A capacitor can, 35 mm in diameter, passes through a 38 mm hole in a 3 mm aluminium floor, from a clean electronics room into a dusty, sometimes wet air duct. This part closes the gap round it. It is fitted first, from the room side, and the can is then lowered through it from the same side, blind, together with its circuit board; the can gives off up to 4 W, and 40,000 seals are needed a year.

A ring that snaps into the hole needs no glue and stays put while the can is pushed through. EPDM bears the can's warmth and the damp, and compression moulding gives the whole section in one step.

The bore is 34.3, so it grips the 35 mm can with 0.35 of squeeze all round. A groove 3 wide fits the floor. On the room side a brim 42 across stops the ring from being pushed through. On the duct side a bead stands 0.8 proud of the hole and tapers off below, so a thumb can press it in.

The upper part of the bore flares to 36.6, wider than the can. That funnel catches a can which arrives a little off centre, when nobody can see or guide it.

The model, in FreeCAD:

```python
"""Capacitor seal. A ring in the room's floor, which grips the can and keeps the duct's dirt from the board."""

import FreeCAD as App
import Part
from FreeCAD import Vector

CAST_WALL = 3
CAN_D = 35
CAN_HOLE = 38
SEAL_LIP, SEAL_BEAD, SEAL_BRIM, SEAL_SQUEEZE = 1.5, 0.8, 2, 0.35


def turned(points):
    """Revolves a half section (radius, Z) about Z."""
    outline = [Vector(r, 0, z) for r, z in points]
    face = Part.Face(Part.makePolygon(outline + outline[:1]))
    return face.revolve(Vector(0, 0, 0), Vector(0, 0, 1), 360)


lip, groove, top = CAN_D / 2 - SEAL_SQUEEZE, CAN_HOLE / 2, CAST_WALL + SEAL_LIP
bead, brim = groove + SEAL_BEAD, groove + SEAL_BRIM
seal = turned([(lip, -SEAL_LIP), (lip, SEAL_BRIM), (CAN_D / 2 + SEAL_BEAD, top), (brim, top), (brim, CAST_WALL), (groove, CAST_WALL),
               (groove, 0), (bead, 0), (bead, -SEAL_BEAD / 2), (groove, -SEAL_LIP)])

result = seal
Part.show(result)
```
